The lower eye of a gas spring in a bed's lifting hinge needs a pin to swing on, through about 33 degrees at each opening. The pin stands on a 5 mm steel plate with an 8.2 mm hole and 20 mm of free space behind; the eye is 10 mm wide with an 8.1 mm bore, and its middle must run 21 mm in front of the plate. The spring pushes square to the pin with up to 900 N, and must come off with a spanner when it is worn, while the pin itself stays for the life of the bed. Two a bed, 1200 a year.

A permanent fixing at one end and a removable one at the other give a turned stud in S355, soft enough for its tail to be spun over. The 8 mm tail passes through the plate and is set to an 11 mm head behind it.

A 16 mm collar, 15.7 long, carries the eye out to its line. It also steadies the stud: 900 N at 21 mm would bend a bare 8 mm pin to 376 MPa, but the collar's seat turns that moment into a pull of about 900 x 21 / 8 = 2.4 kN in the tail, or 47 MPa.

The journal is 7.9, free in the 8.1 bore after zinc plating, and 10.6 long, so the nut tightens on the shoulder and not on the eye. At its root it sees 900 x 5.3 / 48 = 99 MPa. An M6 end 11 long takes washer and lock nut: 9 mm of thread, with a 2 mm relief behind it for the threading tool.

The model, in CadQuery:

```python
"""Low stud."""

import cadquery as cq

BOSS_L = 20
HINGE_T = 5
TAIL_D = 8
CLINCH_D = 11
CLINCH_H = 2
PLAY = 0.3
RAIL_FACE = BOSS_L + HINGE_T  # depths count from the far side of the free space, 20 mm behind the plate
SPRING_DEPTH = 46
EYE_T = 10
STUD_D, COLLAR_D, STUD_THREAD, STUD_THREAD_L = 7.9, 16, 6, 11


def rivet_tail(is_set):
    """It passes through a plate below z = 0, and is spun over behind it."""
    length = HINGE_T + (0 if is_set else CLINCH_H * (CLINCH_D / TAIL_D) ** 2)
    tail = cq.Workplane("XY").circle(TAIL_D / 2).extrude(-length)
    if is_set:
        clinch = cq.Workplane("XY", origin=(0, 0, -HINGE_T)).circle(CLINCH_D / 2).extrude(-CLINCH_H)
        tail = tail.union(clinch)
    return tail


def stud_sizes(face, width):
    """Collar and journal of a stud that stands on that face and carries something of that width."""
    return SPRING_DEPTH - width / 2 - PLAY - face, width + 2 * PLAY


LOW_STUD = stud_sizes(RAIL_FACE, EYE_T)


def stud_pin(collar, journal):
    """The journal for the spring's eye, and the thread for its nut."""
    return (
        cq.Workplane("XY")
        .circle(STUD_D / 2)
        .extrude(collar + journal)
        .faces(">Z")
        .workplane()
        .circle(STUD_THREAD / 2 - 0.7)  # thread relief
        .extrude(2)
        .faces(">Z")
        .workplane()
        .circle(STUD_THREAD / 2)  # M6
        .extrude(STUD_THREAD_L - 2)
        .faces(">Z")
        .edges()
        .chamfer(0.7)
    )


def make_stud(collar, journal, is_set=True):
    return (
        cq.Workplane("XY")
        .circle(COLLAR_D / 2)
        .extrude(collar)
        .union(stud_pin(collar, journal))
        .union(rivet_tail(is_set))
    )


result = make_stud(*LOW_STUD)
```
